A removable panel closes the front of the control cabinet under a packing cell, which is wiped down daily. The opening is 1,160 mm wide between posts. From the floor, the sill's top is at 175 mm and the deck's top at 678 mm; the deck's edge lies 35 mm behind the frame's face. Welded tabs, 9.5 mm behind that face, offer M6 threads 560 mm to each side of the middle, at 238 and 530 mm. Behind it, 280 mm left of the middle, the controller's sockets fill 284 x 100 mm around a height of 358 mm. A cover of 352 x 294 mm, centred there at 387 mm and held by four M4 screws on 328 x 270 mm, gives access to them. Two bow handles have M6 holes 140 mm apart. The panel needs an earth point; 25 are made a year.

I make it from 1.5 mm brushed 304, which stands wiping without paint. At 1,156 mm wide it leaves 2 mm at each post for a foam strip. Top and bottom edges are folded back by 25 mm. The folds stiffen a long thin sheet, and the upper one fills the space in front of the deck with a 2 mm gap.

The cut-out is 304 x 246 mm, clear all round the sockets. That leaves a 24 mm lap under the cover. Sheet of 1.5 mm is too thin for a useful M4 thread, so the cover's four holes are sized for clinch nuts. A 5 mm hole beside the cut-out takes a pressed-in earth stud.

The tab and handle holes are 6.6 mm for M6. One laser cut makes the outline, window and clearance holes, the press brake folds it, and the holes for nuts and stud are drilled.

The part in CadQuery (millimetres):

```python
"""Front panel."""

import cadquery as cq

CLEAR = {3: 3.4, 4: 4.5, 5: 5.5, 6: 6.6, 8: 9, 10: 11, 16: 17.5}  # ISO 273 medium
CLINCH = {4: (5.4, 7.9, 2), 5: (6.4, 8.7, 2), 6: (8.7, 11, 4)}  # self-clinching nuts: hole, body, height
WIDTH = 1520
POST = (180, 90, 6, 10)
RAIL = (90, 90, 6, 10)
OPENING = WIDTH - 2 * POST[0]  # the same on all four sides
UNDERSIDE = 85
DECK_Z = 678
SKIN = 1.5
FLOOR_Z = UNDERSIDE + RAIL[1]
TAB_REACH = 20
TAB_DEEP = 9.5
GAP, RETURN, BEND_R = 2, 25, 2
PANEL_WIDTH = OPENING - 2 * GAP
PANEL_SCREW_Z = (238, 530)
HATCH_X, HATCH_Z, HATCH_W, HATCH_H, HATCH_LAP = -280, 387, 352, 294, 24
HANDLE_X = 510
HANDLE_Z = 426
HANDLE_PITCH = 140
EARTH_STUD = (5, 12)
PANEL_EARTH = (HATCH_X - (HATCH_W - HATCH_LAP) / 2, HATCH_Z)
BOTH = (-1, 1)


def corners(x, y):
    return [(i * x, j * y) for i in BOTH for j in BOTH]


FACE = TAB_DEEP - SKIN
PANEL_BOTTOM = FLOOR_Z + GAP - SKIN / 2
PANEL_HEIGHT = DECK_Z - PANEL_BOTTOM
PANEL_SCREWS = [(s * (OPENING / 2 - TAB_REACH), z) for s in BOTH for z in PANEL_SCREW_Z]
HANDLE_SCREWS = [(s * HANDLE_X, HANDLE_Z + k * HANDLE_PITCH / 2) for s in BOTH for k in BOTH]
HATCH_SCREWS = corners((HATCH_W - HATCH_LAP) / 2, (HATCH_H - HATCH_LAP) / 2)
HATCH_NUTS = [(HATCH_X + x, HATCH_Z + z) for x, z in HATCH_SCREWS]


def panel_holes(d, places):
    return cq.Workplane("XZ").pushPoints(places).circle(d / 2).extrude(-RETURN)


def cabinet_panel():
    inside = (
        cq.Workplane("XY", origin=(0, FACE + SKIN, PANEL_BOTTOM + SKIN))
        .box(PANEL_WIDTH, RETURN - SKIN, PANEL_HEIGHT - 2 * SKIN, centered=(True, False, False))
        .faces("<Y").edges("|X").fillet(BEND_R)
    )
    return (
        cq.Workplane("XY", origin=(0, FACE, PANEL_BOTTOM))
        .box(PANEL_WIDTH, RETURN, PANEL_HEIGHT, centered=(True, False, False))
        .faces("<Y").edges("|X").fillet(BEND_R + SKIN)
        .cut(inside)
        .cut(panel_holes(CLEAR[6], PANEL_SCREWS))
    )


hatch_opening = (
    cq.Workplane("XZ")
    .center(HATCH_X, HATCH_Z)
    .rect(HATCH_W - 2 * HATCH_LAP, HATCH_H - 2 * HATCH_LAP)
    .extrude(-RETURN)
    .edges("|Y").fillet(10)
)

result = (
    cabinet_panel()
    .cut(hatch_opening)
    .cut(panel_holes(CLEAR[6], HANDLE_SCREWS))
    .cut(panel_holes(CLINCH[4][0], HATCH_NUTS))
    .cut(panel_holes(EARTH_STUD[0], [PANEL_EARTH]))
)
```
